This is the centre leg of a three-limb transformer core. Its 86-turn winding sees 219 V at 50 Hz, and its flux turns both left and right into the yokes. Keep it to 1.7 T.

Take z = 0 at the lower edge of the core window, on the leg's centre line. The lower yoke, 65 mm high, ends at z = 0; the top yoke, 80 mm high, begins at z = 166. Each has a 90° V-notch facing the leg, 65 mm wide and 32.5 mm deep. The yokes are 110 mm deep and built in 2 mm packets; in every other packet, beginning with the second, the notch is 5 mm shallower and its sides start 5 mm nearer the centre.

The coil former around the leg has a 66 x 115 mm bore, which also holds a 1 mm tie plate and a 1.5 mm wedge at front and rear. The top yoke goes on last, after the coil.

600 a year, without dies.

Flux leaves this leg to both sides, so each end is a 90° point. Both halves of the flux then cross a 45° joint, and the grain can lie along the leg in the leg and along the yoke in the yoke. A square end would force flux across the grain in the yoke.

The sheets are 0.35 mm grain-oriented steel, sheared as strips with pointed ends, stacked in a jig and varnished. Straight cuts need no die.

A section of 65 x 110 mm fits the former's bore with 0.5 mm to spare on each side. At 96% steel it runs at 219 / (4.44 × 50 × 86 × 0.00715 × 0.96) = 1.67 T.

The strips measure 231 mm from tip to tip. Every other 2 mm packet is 221 mm, to suit the shallower notches, so the joints overlap from packet to packet. The top point also lets the yoke be laced on from above.

The model, in FreeCAD:

```python
"""Middle limb."""

import FreeCAD as App
import Part
from FreeCAD import Vector

STACK = 110
LIMB = 65  # width of limbs and lower yoke, for 1.67 T
WINDOW_H = 166
PACKETS = 55
LAP = 5  # all mitres are 45 degrees; those of every other packet are set over by this


def laced(outline):
    """A stack of sheared strips, whose outline depends on how far the packet's mitres are set over."""
    packets = []
    for n in range(PACKETS):
        lap = LAP if n % 2 else 0
        y = STACK * (0.5 - n / PACKETS)
        points = [Vector(x, y, z) for x, z in outline(lap)]
        face = Part.Face(Part.makePolygon(points + points[:1]))
        packets.append(face.extrude(Vector(0, -STACK / PACKETS, 0)))
    return packets[0].multiFuse(packets[1:]).removeSplitter()


w, h = LIMB / 2, WINDOW_H

result = laced(lambda lap: [(-w, lap), (0, lap - w), (w, lap), (w, h - lap), (0, h + w - lap), (-w, h - lap)])
Part.show(result)
```
